Two probe jaws must follow a 30 mm rod, and this frame carries them. Measure out and down from the rod's axis, which lies in the box's seam. The jaws, 24 mm wide, turn on a 4 mm pin 30 mm out. Their tails, 6 mm wide and 3 mm thick, lie 5 mm above and below the pin's level, reach 16 mm past it, and need stops at 2° shut and 5.5° open. A fixed post, 24 mm wide with its top 48 mm down, offers 4 mm pivots 5.8 mm out and 52 mm down. Also 25 mm out, it has a 4 mm stop screw with its head 6 mm above the post, and a 6 mm spring pushing up with 5.8 N. Along the rod, the screw stands 5 mm to one side of the post's middle and the spring 5 mm to the other. The frame should swing 1.1 mm toward the rod and 3.8 mm away. Rollers leave 33.4 mm along the rod. A terminal's eight tags, 2 mm apart, pass through the side nearer the stop screw. Dry outdoor use; 40 a year for this size.

Two cheeks, a bridge, stops and pivots in one light piece would be awkward to mill, and 40 a year do not pay for a mould. I print it in PA12 and ream the pivot holes.

The cheeks are 3.7 mm thick and 24.6 mm apart, so the jaws and the post fit between them with 0.3 mm a side. The whole is 32 mm wide, which leaves 0.7 mm to each roller. Round the rod the cheeks keep 4 mm off it.

A toe bar 25 mm out rests on the spring. Its levers of 19.2 and 52 mm turn 5.8 N into 2.1 N on the rod. The bar has 0.5 mm to the screw's head and 1.7 mm to the post, which gives the swing asked for.

Two windows in the 3 mm head plate stop the tails. The jaw pin presses into 3.92 mm holes, while the frame turns freely on 4.1 mm ones. A 2 mm web ties the arms together.

The part in build123d (millimetres):

```python
"""Cassette. The frame. The rod's axis is z; x runs away from the seam and y is up."""

import math
from build123d import *

ROD_D = 30
BOX_Z = 120
SKIN_T = 3
TOP = BOX_Z / 2
INNER_Z = TOP - SKIN_T
CASSETTE_W, CASSETTE_SPLIT, FRAME_IN, FRAME_OUT, FRAME_WEB = 32, 1.8, 4, 10, 2  # the frame's cheeks run round the rod between these two distances
JAW_W = 24
JAW_PLAY = 0.3
JAW_PIN_D = 4
JAW_PIN_OUT = 15
JAW_PIN_PRESS = 0.08
TAIL_L = 16
TAIL_W = 6
TAIL_T = 3
HEAD_H, HEAD_T, JAW_SHUT, JAW_OPEN = 22, 3, 2, 5.5  # two windows in the frame's head stop the tails
POST_H = 9
POST_TOP = POST_H - INNER_Z
ARM_W, ARM_IN, ARM_GUSSET = 8, JAW_W / 2 + JAW_PLAY, 3
SWING_Y, SWING_Z = CASSETTE_SPLIT + ARM_W / 2, POST_TOP - ARM_W / 2
SHOULDER_L = 6
SHOULDER_HOLE = 4.1
TOE_X, TOE_Y, TOE_W, TOE_UP, TOE_DOWN, TOE_HOLE, TOE_SEAT = 5, 25, 8, 0.5, 1.7, (6, 4.8), 1.5  # the bar between the arms' toes, and its room to each stop
TOE_LOW, TOE_HIGH = POST_TOP + TOE_DOWN, POST_TOP + SHOULDER_L - TOE_UP
FLOAT_L = 10
FLOAT_HOLE = 6.4
TAIL_Y = FLOAT_L / 2
TERMINAL_Z = -37.5
TAG_PITCH = 2
TAG_SLOT = 1.6
TAGS = [(0, (3.5 - k) * TAG_PITCH) for k in range(8)]


def jaw_pin(rod):
    return rod / 2 + JAW_PIN_OUT


DOWNWARD = (Align.CENTER, Align.CENTER, Align.MAX)
FROM_Y = Rot(90, 0, 0)


def outline(points, plane=Plane.XY):
    """A polygon; a third number rounds that corner."""
    with BuildSketch() as sketch:
        with BuildLine():
            Polyline(*[p[:2] for p in points], close=True)
        make_face()
        for x, y, *radius in points:
            if radius:
                fillet(sketch.vertices().sort_by_distance((x, y, 0))[0], radius[0])
    return plane * sketch.sketch


def bore(d, depth, start=0):
    """A round hole along -z of each location."""
    with Locations((0, 0, -start)):
        Cylinder(d / 2, depth - start, align=DOWNWARD, mode=Mode.SUBTRACT)


def cheek_outline(rod):
    """An arm with its toe, a band round the lower jaw, and the head that holds the pin."""
    front, back, heel, tip = CASSETTE_SPLIT, CASSETTE_SPLIT + ARM_W, SWING_Z - ARM_W / 2, TOE_Y + TOE_W / 2
    inner, pin = rod / 2 + FRAME_IN, jaw_pin(rod)
    with BuildSketch() as cheek:
        Circle(rod / 2 + FRAME_OUT)
        with Locations((front, 0)):
            Rectangle(BOX_Z, BOX_Z, align=(Align.MIN, Align.MAX), mode=Mode.INTERSECT)
        add(outline([(front, -rod / 2), (front, heel, ARM_W / 2), (back, heel, ARM_W / 2), (TOE_Y - TOE_W / 2, TOE_LOW, ARM_W / 2), (tip, TOE_LOW), (tip, TOE_HIGH),
                     (back, TOE_HIGH, ARM_GUSSET), (back, -rod / 2)]))
        add(outline([(inner, -HEAD_H / 2), (pin + TAIL_L, -HEAD_H / 2), (pin + TAIL_L, HEAD_H / 2), (pin + TAIL_L - HEAD_T, HEAD_H / 2), (inner, 0)]))
        Circle(inner, mode=Mode.SUBTRACT)
    return cheek.sketch


def tail_window():
    """The lower and the upper edge of a tail's window."""
    shut, wide = math.radians(JAW_SHUT), math.radians(JAW_OPEN)
    return (TAIL_Y - TAIL_L * math.sin(wide)) / math.cos(wide), TAIL_L * math.sin(shut) + (TAIL_Y + TAIL_T) * math.cos(shut)


rod = ROD_D

pin, (low, high) = jaw_pin(rod), tail_window()
with BuildPart() as cassette:
    for s in (-1, 1):
        extrude(Pos(0, 0, s * ARM_IN) * cheek_outline(rod), amount=CASSETTE_W / 2 - ARM_IN, dir=(0, 0, s))
    with Locations((TOE_Y, TOE_LOW)):
        Box(TOE_W, TOE_HIGH - TOE_LOW, CASSETTE_W, align=(Align.CENTER, Align.MIN, Align.CENTER))
    with Locations((CASSETTE_SPLIT + ARM_W, TOE_LOW)):
        Box(FRAME_WEB, -TOE_LOW - rod / 2 - FRAME_OUT, CASSETTE_W, align=(Align.MAX, Align.MIN, Align.CENTER))
    with Locations((pin + TAIL_L, 0)):
        Box(HEAD_T, HEAD_H, CASSETTE_W, align=(Align.MAX, Align.CENTER, Align.CENTER))
        with Locations(*[(0, s * (low + high) / 2) for s in (-1, 1)]):
            Box(2 * HEAD_T, high - low, TAIL_W + 2, mode=Mode.SUBTRACT)
    with Locations((pin, 0)):
        Hole((JAW_PIN_D - JAW_PIN_PRESS) / 2)
    with Locations((SWING_Y, SWING_Z)):
        Hole(SHOULDER_HOLE / 2)
    with BuildSketch(Plane.XY.offset(ARM_IN)):
        with Locations((SWING_Y, TERMINAL_Z)):
            SlotCenterToCenter(2 * TAGS[0][1], TAG_SLOT, rotation=90)
    extrude(amount=ARM_IN, mode=Mode.SUBTRACT)
    with BuildSketch(Plane.XZ.offset(-TOE_HIGH)):
        with Locations((TOE_Y, TOE_X)):
            SlotOverall(*TOE_HOLE)
    extrude(amount=SHOULDER_L, mode=Mode.SUBTRACT)
    with Locations(Pos(TOE_Y, TOE_LOW, -TOE_X) * FROM_Y):
        bore(FLOAT_HOLE, TOE_SEAT)

result = cassette.part
```
